Between a robot's forearm and its hand sits a hub that turns with the hand. z = 0 is the end of the forearm's tube, 55 mm across, and z runs up.

1. The wrist's spindle comes down to z = −9. It is 20 mm round with two flats 17 mm apart, normal to y. Two M3 x 10 button screws enter it along x at z = −5, with their heads 15.3 mm from the axis. The spindle turns in a ball bearing flush with the tube's end; the bearing's inner ring is 23.8 mm across.
2. The palm is 22 mm thick along x. It has a slot 33.4 mm wide along y, open through its thickness, with its floor at z = −28.1 and its upper edge at z = −12.
3. Two 4.2 x 16 tapping screws hold the palm, along y at z = −20, with their heads 24 mm from the axis.
4. Ten finger tendons and two leads run down the axis in an 11 mm way. The tendons are threaded by hand from the palm's side.
5. Peak torque is 2.9 N·m; a visitor may pull the hand with 100 N.
6. Four a year.

The hub is a disc with a tongue, printed in PETG in one piece.

The disc is 48 mm across and 10 mm thick. It starts 1 mm below the tube and ends 1 mm above the palm, so it rubs on neither. Only a ring 23 mm across stands up from it to z = 0: it bears on the bearing's inner ring, which turns with it, and keeps the hand from being pushed up. Its socket copies the spindle's flats with 0.2 mm of play. The flats carry the 2.9 N·m; the two M3 screws only keep the hub from being pulled off. Their heads sink into 7 mm counterbores.

The tongue is 22 x 33 mm, flush with the palm's faces, and fills the slot with 0.2 mm on each side. It reaches to z = −28, almost to the slot's floor, so the palm can't rock far on its screws. Each of those goes 8.5 mm into the tongue, in a pilot hole of 3.5 mm; behind its point, about 5 mm of that is full thread.

An 11 mm bore runs on below the spindle. A window 14 mm wide, on the palm's side, opens into it, so that tweezers can catch the tendons; at 12.5 mm high, it is too small for two fingers.

CAD program (CadQuery, mm):

```python
"""Wrist hub. z = 0 is the end of the wrist tube."""

import math
import cadquery as cq

FOREARM = 247
WRIST_Z = -227
WRIST_END = -9
WRIST_SCREW = -5
PILOT = {2.2: 1.8, 2.9: 2.4, 3: 2.1, 3.5: 2.5, 4.2: 3.5}
CLEAR = {2.2: 2.6, 2.9: 3.3, 3: 3.4, 3.5: 4, 4.2: 4.7}
BOTH = (-1, 1)


def block(x, y, z):
    """A box between two values on each axis."""
    return cq.Workplane("XY", origin=(sum(x) / 2, sum(y) / 2, sum(z) / 2)).box(
        abs(x[1] - x[0]), abs(y[1] - y[0]), abs(z[1] - z[0])
    )


def boss(d, z0, z1):
    """A cylinder from z0 to z1."""
    return cq.Workplane("XY", origin=(0, 0, z0)).circle(d / 2).extrude(z1 - z0)


def flats(d, across, z0, z1):
    x, y = math.sqrt(d**2 - across**2) / 2, across / 2
    return (
        cq.Workplane("XY", origin=(0, 0, z0))
        .moveTo(-x, -y)
        .lineTo(x, -y)
        .threePointArc((d / 2, 0), (x, y))
        .lineTo(-x, y)
        .threePointArc((-d / 2, 0), (-x, -y))
        .close()
        .extrude(z1 - z0)
    )


def spindle_socket(body, end):
    """The socket, cable way and screw holes that take a spindle's two flats."""
    body = (
        body.union(boss(23, 0, -1.5))
        .cut(flats(20.2, 17.2, end - 0.2, 0))
        .cut(boss(20.8, 0, -1.7))
        .cut(boss(11, end, end - 20))
    )
    for s in BOTH:
        seat = cq.Workplane("YZ", origin=(s * 15.3, 0, WRIST_SCREW))
        body = body.cut(seat.circle(CLEAR[3] / 2).extrude(-s * 7))
        body = body.cut(seat.circle(7 / 2).extrude(s * 60))
    return body


HUB_D, HUB_T, HUB_TONGUE = 48, 10, (11, 16.5, 8)
HUB_WINDOW_W, HUB_WINDOW_Z = 14, (-11.5, -24)  # on the palm's side: the tendons are threaded through it

palm = -FOREARM - WRIST_Z
part = boss(HUB_D, -1, -1 - HUB_T).faces("<Z").edges().chamfer(2)
part = part.union(
    block((-HUB_TONGUE[0], HUB_TONGUE[0]), (-HUB_TONGUE[1], HUB_TONGUE[1]), (-HUB_T, palm - HUB_TONGUE[2]))
)
part = spindle_socket(part, WRIST_END)
part = part.cut(block((0, HUB_TONGUE[0]), (-HUB_WINDOW_W / 2, HUB_WINDOW_W / 2), HUB_WINDOW_Z))
for s in BOTH:
    part = part.cut(
        cq.Workplane("XZ", origin=(0, s * 24, palm)).circle(PILOT[4.2] / 2).extrude(s * 18)
    )

result = part
```
